Please design the seat by which a sack gripper hangs from its air cylinder. Heights are from the top of the gripper's housing, a 3 mm roof with an 80 mm opening. The cylinder's rear cap is 75 mm square and comes down through that opening to rest at −45 mm. It has a 45 mm spigot, 4 mm long, and four M8 threads on a 56.5 mm square. A port in the cap's side, facing the operator, holds a breather that sticks out 26 mm and has to stay within the seat's length.

Two jaw cylinders lie left and right, leaving 120 mm between them. The seat is welded under the roof. It carries 785 N in work and 1,770 N at proof load, plus whatever the operator pushes. One per machine, 300 machines a year.

A channel hung under the roof gives a seat below it, two long welds, and room inside for the breather. It is laser-cut from 4.76 mm S355 and bent twice.

The width of 116 mm fits between the jaw cylinders. With 9 mm inside radii, 88 mm of the floor stays flat, enough for the 75 mm cap. The length is 130 mm: the breather ends 63.5 mm from the middle, just inside the channel's end. The sides reach up to the roof's underside.

The floor has a 45.5 mm bore for the spigot, which centres the cylinder, and four 9 mm holes for M8 screws from below. At proof load each side carries 885 N, 27 mm from the screws. That bends the floor at 57 MPa, holes deducted. In 3 mm sheet it would be 140 MPa before anyone pushes.

CAD program (CadQuery, mm):

```python
"""Saddle."""

import cadquery as cq

SHEET = 3.04
THIN = 4.76
M8_HOLE = 9
HANGER_TIES, HANGER_SPIGOT = 56.5, 45
THICK_BEND_RADIUS = 9
SADDLE_DROP, SADDLE_WIDTH, SADDLE_LENGTH, SADDLE_BORE = 45, 116, 130, HANGER_SPIGOT + 0.5

SADDLE_UNDER = -SADDLE_DROP - THIN

inside = (
    cq.Workplane("XY", origin=(0, 0, -SADDLE_DROP))
    .box(SADDLE_WIDTH - 2 * THIN, SADDLE_LENGTH, SADDLE_DROP - SHEET, centered=(True, True, False))
    .edges("|Y and <Z")
    .fillet(THICK_BEND_RADIUS)
)

result = (
    cq.Workplane("XY", origin=(0, 0, SADDLE_UNDER))
    .box(SADDLE_WIDTH, SADDLE_LENGTH, -SHEET - SADDLE_UNDER, centered=(True, True, False))
    .edges("|Y and <Z")
    .fillet(THICK_BEND_RADIUS + THIN)
    .cut(inside)
    .faces("<Z")
    .workplane(origin=(0, 0, 0))
    .hole(SADDLE_BORE)
    .faces("<Z")
    .workplane(origin=(0, 0, 0))
    .rarray(HANGER_TIES, HANGER_TIES, 2, 2)
    .hole(M8_HOLE)
)
```
